Between a tilt gear and the bracket of a cutting torch sits this flange, swinging ±162° under 37 N m of peak torque and 20 N m of tipping moment. Heights are from the gear's output face, down: that face is 44 mm across, with an 18 mm register 2 mm high and eight M5 threads on a 27 mm circle, while fixed screw heads reach down to the same level from 25.4 mm radius outwards. The bracket, 10 mm below, is held by four M5 at (−14/26, ±15) mm and a 4 mm dowel at (34, 0); a 7.94 mm cable guard is fixed on the axis. At 180° from the flange's mid position, a fixed stop 10 mm across, a 6 mm pin in a polyurethane sleeve, stands at 53 mm radius, reaches down to 8 mm and must end the swing at 163° to 168°. Thirty a year.

The flange has features on both faces, so it is milled from a 6061-T6 block in two clampings and anodised.

Only a 48 mm disc touches the gear. The rest lies 0.6 mm lower; a flat top would rub on the fixed screw heads. An 18 mm recess, 2.2 mm deep, takes the register, and an 8 mm bore the cable guard.

The eight gear screws enter from below, with heads sunk 5.2 mm so that the bracket lies flat. The bracket's M5 threads keep 1.9 mm of metal to the nearest head pocket.

The body is 46 mm in radius, 2 mm clear of the stop. One lug, 17.6 mm wide, reaches 55 mm. It meets the stop at 180° − arcsin(13.8 / 53) = 165°. Even with the sleeve squeezed down to the pin, the swing ends at 180° − arcsin(11.8 / 53) = 167°. Peak torque puts 37 / 0.0512 = 723 N on it, or 723 / (17.6 × 9.4) = 4 MPa in shear.

CAD program (CadQuery, mm):

```python
"""Tilt flange. z runs up the tilt axis from its pivot: the gear's output face is at z = 292, the bracket's at z = 282. x points along the lug."""

import cadquery as cq

PRESS = 0.02
CLEARANCE = {3: 3.4, 4: 4.5, 5: 5.5, 6: 6.6, 8: 9}
COUNTERBORE = {3: 6.5, 4: 8, 5: 9.5, 6: 11}

FLANGE_R, FLANGE_L, OUTPUT_L, LUG_R, LUG_HALF = 46, 282, 292, 55, 8.8
FLANGE_DOWEL = (34, 0)
OUTPUT_GRIP = 4.8
BRACKET_SCREWS = [(x, y) for x in (-14, 26) for y in (-15, 15)]

bracket_face = cq.Workplane("XY", origin=(0, 0, FLANGE_L))
output_face = cq.Workplane("XY", origin=(0, 0, OUTPUT_L))

lug = bracket_face.rect(LUG_R, 2 * LUG_HALF).extrude(OUTPUT_L - 0.6 - FLANGE_L).translate((LUG_R / 2, 0, 0))
part = (
    bracket_face.circle(FLANGE_R)
    .extrude(OUTPUT_L - 0.6 - FLANGE_L)
    .union(lug)
    .edges("|Z")
    .edges("<X")  # the two corners between disc and lug
    .fillet(3.5)
    .union(output_face.circle(48 / 2).extrude(-0.6))
    .cut(output_face.circle(18 / 2).extrude(-2.2))
    .cut(output_face.circle(8 / 2).extrude(-10))
)

# the gear's eight M5 on a 27 mm circle, heads sunk from the bracket's face
part = (
    part.polarArray(13.5, 22.5, 360, 8)
    .circle(CLEARANCE[5] / 2)
    .cutThruAll()
    .polarArray(13.5, 22.5, 360, 8)
    .circle(COUNTERBORE[5] / 2)
    .cutBlind(OUTPUT_L - OUTPUT_GRIP - FLANGE_L)
)

# M5 threads for the bracket screws, and the dowel
part = (
    part.pushPoints(BRACKET_SCREWS)
    .circle(5 / 2)
    .cutThruAll()
    .pushPoints([FLANGE_DOWEL])
    .circle((4 - PRESS) / 2)
    .cutThruAll()
)

result = part
```
